We need the foot that carries the push handle of a wheeled tool cart. Measure x rearwards from the deck's centre and y sideways.

The deck is flat, 6 mm thick, and ends at x = 500; the column's flange reaches x = 160. Under the deck lie two 12 mm steel pads, 310 mm wide, at x = 206 to 236 and 462 to 492, which may be drilled and tapped.

Two 35 mm square steel posts stand at x = 236, y = ±112.5, leaning back 30 degrees. Behind them a sheet steel cable box, 260 mm wide, reaches back to x = 470. Its front lip stands between the posts at x = 230 to 234. The box carries the cart's 230 V mains inlet and earth screw, and the foot's screws must bond the deck to that earth.

A hard shove is 300 N on the bar, 730 mm above the deck. The handle must come off as one unit. Indoor use, 20 a year.

The foot has to spread about 220 Nm (300 N x 0.73 m) from two posts to the two pads, and unscrew with the handle on it. A flat plate does that. I laser-cut it from 6 mm S235, which welds readily to the posts and box, and paint it with them. On top, a 16 mm circle round each screw hole is masked, so that the screw heads sit on bare steel and earth the deck.

It runs from x = 208 to the deck's edge at 500 and is 304 mm wide. If the plate alone took the 220 Nm, its bending stress would be 220,000 / (304 x 6² / 6) = 120 MPa, and the welded box stiffens it further.

Five 9 mm holes take M8 screws into the pads. Four stand at y = ±141, outside the posts and box, so a key reaches them from above: a 14 mm screw head clears the post by 4 mm. The fifth is on the centre line at x = 218, in front of the box's lip. Corners have a 5 mm radius.

The part in build123d (millimetres):

```python
"""Handle base."""

import math
from build123d import *

clearance = {5: 5.5, 6: 6.6, 8: 9, 10: 11, 12: 13.5}  # ISO 273 medium holes
deck = 1000
handle_x, handle_w, handle_base_t = (208, 500), 304, 6
handle_rows = (224, 480)
handle_row = [(0, -141), (0, 141), (-6, 0)]
handle_screws = [(row + x, y) for row, count in zip(handle_rows, (3, 2)) for x, y in handle_row[:count]]
UP = (0, 0, 1)


def outline(*corners):
    """A face through corners (x, y), or (x, y, radius) where they are rounded."""
    points, ends = [Vector(c[0], c[1]) for c in corners], []
    with BuildSketch() as sketch:
        with BuildLine():
            for k, corner in enumerate(corners):
                here = points[k]
                if len(corner) == 2:
                    ends.append((here, here))
                    continue
                back, on = (points[k - 1] - here).normalized(), (points[(k + 1) % len(points)] - here).normalized()
                half = math.acos(back.dot(on)) / 2
                leg = corner[2] / math.tan(half)
                ends.append((here + back * leg, here + on * leg))
                ThreePointArc(ends[-1][0], here + (back + on).normalized() * (corner[2] / math.sin(half) - corner[2]), ends[-1][1])
            for (_, a), (b, _) in zip(ends, ends[1:] + ends[:1]):
                if (b - a).length > 1e-6:
                    Line(a, b)
        make_face()
    return sketch.sketch


def rectangle(x0, x1, y0, y1, r=0):
    return outline(*[(x, y, r) if r else (x, y) for x, y in ((x0, y0), (x1, y0), (x1, y1), (x0, y1))])


def pad(face, height, z=0, mode=Mode.ADD):
    extrude(face.moved(Location((0, 0, z))), height, UP, mode=mode)


def through(d, points=((0, 0),)):
    with Locations(*points):
        Hole(d / 2, deck)


with BuildPart() as part:
    pad(rectangle(*handle_x, -handle_w / 2, handle_w / 2, 5), handle_base_t)
    through(clearance[8], handle_screws)

result = part.part
```
